Above each track of a load-carrying robot lies a fender that keeps thrown mud off the load. Two box rails run along its top; this part closes the space between them and covers the fender's two ends.

- Rails: aluminium, 80 mm wide and 25 mm high with 2.5 mm walls, outer faces 374 mm apart. Their tops are the datum height and 1,509 mm long.
- The rails' ends are cut to slopes of 36 degrees at the front and 30 at the rear, and must be closed against water.
- Skirts on both sides follow the same slopes, 107 mm down the front one and 428 mm down the rear.
- The track's ribs pass 100 mm below the datum at 3.6 m/s.
- Light, paintable and weldable to the rails.
- 48 a year.

One folded sheet can do all three jobs: floor between the rails, front flap and rear flap. It is 3 mm 5052-H32, laser-cut and bent twice, which needs no tooling and welds to the aluminium rails.

The floor is 214 mm wide, just the gap between the rails. It lies level with their undersides, 75 mm above the track's ribs. Rails and floor so form a shallow channel that can be welded along both edges.

At each end the sheet bends down to the given slope and widens to the full 374 mm. The wings beside the floor rise past the bend and lie over the cut ends of the rails, which saves separate caps. They don't close the ends by themselves: along each wing's top edge a gap into the rail's hollow is left, 1.4 mm at the front and 1.6 mm at the rear, and along its inner edge one of 0.5 mm. Along the rail's underside and outer face the wing only touches the cut end, which doesn't keep water out either. So each wing must be welded to its rail all round the cut end, without a break. This is done before the skirts go on, and the outer bead is ground flush for them.

Between wing and floor is a 3 mm slit. It starts 9 mm below the bend line, so the brake folds only the middle strip and the wings stay flat.

The part in FreeCAD (millimetres):

```python
"""Fender deck. z = 980 is the datum, the height of the rails' tops; x = 0 lies midway between the rails, and -y is forward."""

import math
import FreeCAD as App
import Part
from FreeCAD import Vector

FENDER_X, FENDER_T, FENDER_TOP, FENDER_KNEES = 187, 3, 980, (-972, 548)  # FENDER_X: inside of the skirts
NOSE_SLOPE, NOSE_L, TAIL_SLOPE, TAIL_L = 36, 107, 30, 428
RAIL_W = 80
RAIL_H = 25


def polar(radius, angle):
    return radius * math.cos(math.radians(angle)), radius * math.sin(math.radians(angle))


def fender_line(inset=0):
    """Nose tip, both knees and tail tip of the fender's top, moved inward."""
    points = []
    for knee, slope, length, way in ((FENDER_KNEES[0], NOSE_SLOPE, NOSE_L, -1), (FENDER_KNEES[1], TAIL_SLOPE, TAIL_L, 1)):
        run, drop = polar(length, slope)
        down, inward = polar(inset, slope)
        points += [(knee + way * (run - inward), FENDER_TOP - drop - down), (knee - way * inset * math.tan(math.radians(slope / 2)), FENDER_TOP - inset)][::-way]
    return points


def on_slope(tip, knee, z):
    return tip[0] + (knee[0] - tip[0]) * (z - tip[1]) / (knee[1] - tip[1]), z


def deck_line(inset=0):
    """Nose tip, both bends and tail tip of the deck's top, moved inward."""
    nose, front, rear, tail = fender_line(inset)
    floor = FENDER_TOP - RAIL_H + FENDER_T - inset
    return [nose, on_slope(nose, front, floor), on_slope(tail, rear, floor), tail]


nose, front, rear, tail = fender_line(FENDER_T / 2)
floor, channel = FENDER_TOP - RAIL_H + FENDER_T / 2, FENDER_X - RAIL_W

top, bottom = deck_line(), deck_line(FENDER_T)
outline = [Vector(-channel, y, z) for y, z in top + bottom[::-1]]
deck = Part.Face(Part.makePolygon(outline + outline[:1])).extrude(Vector(2 * channel, 0, 0))
for line, radius in ((top, 2 * FENDER_T), (bottom, FENDER_T)):
    corners = [Vector(0, y, z) for y, z in line[1:3]]
    bends = [e for e in deck.Edges if any(e.CenterOfMass.distanceToPoint(c) < 0.01 for c in corners)]
    deck = deck.makeFillet(radius, bends)

wings = []
for tip, knee in ((nose, front), (tail, rear)):  # wings that close the ends of the rails
    length = math.dist(tip, knee)
    angle = math.degrees(math.atan2(knee[1] - tip[1], knee[0] - tip[0]))
    joined = math.dist(tip, on_slope(tip, knee, floor)) - 3 * FENDER_T
    wing = Part.makeBox(2 * FENDER_X, length - 1, FENDER_T, Vector(-FENDER_X, 0, -FENDER_T / 2))
    wing = wing.cut(Part.makeBox(2 * (channel + FENDER_T), length, 3 * FENDER_T, Vector(-channel - FENDER_T, joined, -1.5 * FENDER_T)))
    place = App.Placement(Vector(0, *tip), App.Rotation(Vector(1, 0, 0), angle))
    wings.append(wing.transformed(place.toMatrix()))

result = deck.multiFuse(wings).removeSplitter()
Part.show(result)
```
